- One-piece mast for a 1 m model racing yacht; it must fit a 2 m rack.
- Datum: the tube's foot. The top is at 1,770 mm.
- The foot stands in a socket 11.3 mm wide; a gooseneck with an 11.1 mm bore slides on.
- Attachments: two M2 gooseneck screws from side to side at 106 and 118 mm; a 2 mm spreader pin across at 702 mm; shroud hooks on both sides at 1,348 mm; a jib hook in front at 1,542 mm. The hooks are 1.4 mm wire.
- Loads: one shroud 100 N, forestay 50 N.
- A light backstay from the top must be able to tighten the forestay.
- Weight aloft costs speed.
- Salt water, falls on concrete. 60 a year.

Its neighbours' bores set an 11 mm tube, so wall and alloy remain to be chosen. A 0.5 mm wall weighs 16.5 mm² × 1,770 mm × 2.8 g/cm³ = 82 g. Sideways, the span from spreader to shrouds holds π² × 71,700 × 228 / 646² = 387 N as a column, against about 175 N from the stays.

6061 would be as stiff, but 7075-T6 takes nearly twice the bending before it stays bent, which matters in a fall.

The drawn tube is rolled 5° forward in its upper half. The backstay pulls that straight, and the spring in the tube tightens the forestay. The drawn shape is the straight one, as rigged.

Holes are drilled in a jig: 2.1 mm for the screws, 2.05 mm for the pin and 1.8 mm for the hooks. The jib's hole goes through the front wall only, to keep the back whole. Black anodising follows.

The model, in CadQuery:

```python
"""Mast. As rigged, with its pre-bend pulled out. It stands with its foot on z = 0, x aft; the heights below count from the boat's sheer, 98 mm over the foot."""

import cadquery as cq

HEEL_Z = -100
MAST_D = 11
SPAR_WALL = 0.5
MAST_TOP, HOUNDS_Z, SHROUD_Z, SPREADER_Z = 1672, 1444, 1250, 604
HOOK_HOLE = 1.8
PLUG_CAP = 2
SPREADER_PIN = 2
GOOSE_FOOT = -5
GOOSE_SCREWS = (13, 25)  # over its foot
MAST_FOOT = HEEL_Z + PLUG_CAP
MAST_HOLES = [  # height, diameter, through from side to side or only in the front wall
    *[(GOOSE_FOOT + z, 2.1, True) for z in GOOSE_SCREWS], (SPREADER_Z, SPREADER_PIN + 0.05, True), (SHROUD_Z, HOOK_HOLE, True), (HOUNDS_Z, HOOK_HOLE, False)]


def spar(diameter, length):
    return cq.Workplane("XY").circle(diameter / 2).circle(diameter / 2 - SPAR_WALL).extrude(length)


mast = spar(MAST_D, MAST_TOP - MAST_FOOT)
for z, d, across in MAST_HOLES:
    origin = (0, 0, z - MAST_FOOT)
    if across:
        hole = cq.Workplane("XZ", origin=origin).circle(d / 2).extrude(MAST_D, both=True)
    else:
        hole = cq.Workplane("YZ", origin=origin).circle(d / 2).extrude(-MAST_D)
    mast = mast.cut(hole)

result = mast
```
